Each of the two doors of a vacuum antechamber is pressed shut by a stainless M14 x 2 screw, turned by hand with up to 5 N m, and this is the thread it runs in. The part mounts on the outer face of a steel crossbar 35 mm wide, which has an 18 mm bore 12.5 mm deep and four M5 threads on a 30 x 20 mm pattern round it. The screw pushes it away from the bar with up to 5.4 kN. A turning hub comes down to 12.4 mm from the bar's face and passes over the screw heads, which are 5 mm high. It runs dry or lightly greased, partly in argon; 400 a year.

A stainless screw in a stainless thread would gall under this load, so the nut is phosphor bronze, milled from bar and nickel plated with the thread masked.

The hub leaves 12.4 mm, and the screw heads take 5. A 6 mm flange keeps 1.4 mm clear. Six millimetres of thread would be short, so a 17.9 mm spigot carries it 12 mm down into the bar. Nine turns then share 5.4 kN at about 14 MPa on the flanks. The spigot's wall outside the thread is only 1.95 mm; the bar's bore surrounds it with 0.05 mm all round.

The load pulls the nut off the bar, so the four M5 screws carry it: 1.35 kN each, or 95 MPa. Their holes are 5.5 mm. The flange is 40 x 30 mm, inside the bar's width.

The model, in FreeCAD:

```python
"""Door nut."""

import FreeCAD as App
import Part
from FreeCAD import Vector

CORNER_R = 3
SCREW_D = 14
NUT_PLATE, NUT_T, NUT_SPIGOT, NUT_SCREWS = (40, 30), 6, (18, 12), (30, 20)
NUT_FIT = NUT_SPIGOT[0] - 0.1
NUT_HOLES = [(i * NUT_SCREWS[0] / 2, j * NUT_SCREWS[1] / 2) for i in (-1, 1) for j in (-1, 1)]


def stack(shape, steps, z=0):
    """Adds round steps (diameter, length), one on the other."""
    for d, length in steps:
        shape = shape.fuse(Part.makeCylinder(d / 2, length, Vector(0, 0, z)))
        z += length
    return shape.removeSplitter()


def bore(shape, d, start, end, places=((0, 0),)):
    """Cuts holes along Z."""
    return shape.cut([Part.makeCylinder(d / 2, end - start, Vector(x, y, start)) for x, y in places])


nut = Part.makeBox(*NUT_PLATE, NUT_T, Vector(-NUT_PLATE[0] / 2, -NUT_PLATE[1] / 2, 0))
nut = nut.makeFillet(CORNER_R, [e for e in nut.Edges if e.BoundBox.ZLength > NUT_T / 2])
nut = stack(nut, [(NUT_FIT, NUT_SPIGOT[1])], -NUT_SPIGOT[1])
nut = bore(nut, SCREW_D, -NUT_SPIGOT[1], NUT_T)
nut = bore(nut, 5.5, 0, NUT_T, NUT_HOLES)

result = nut
Part.show(result)
```
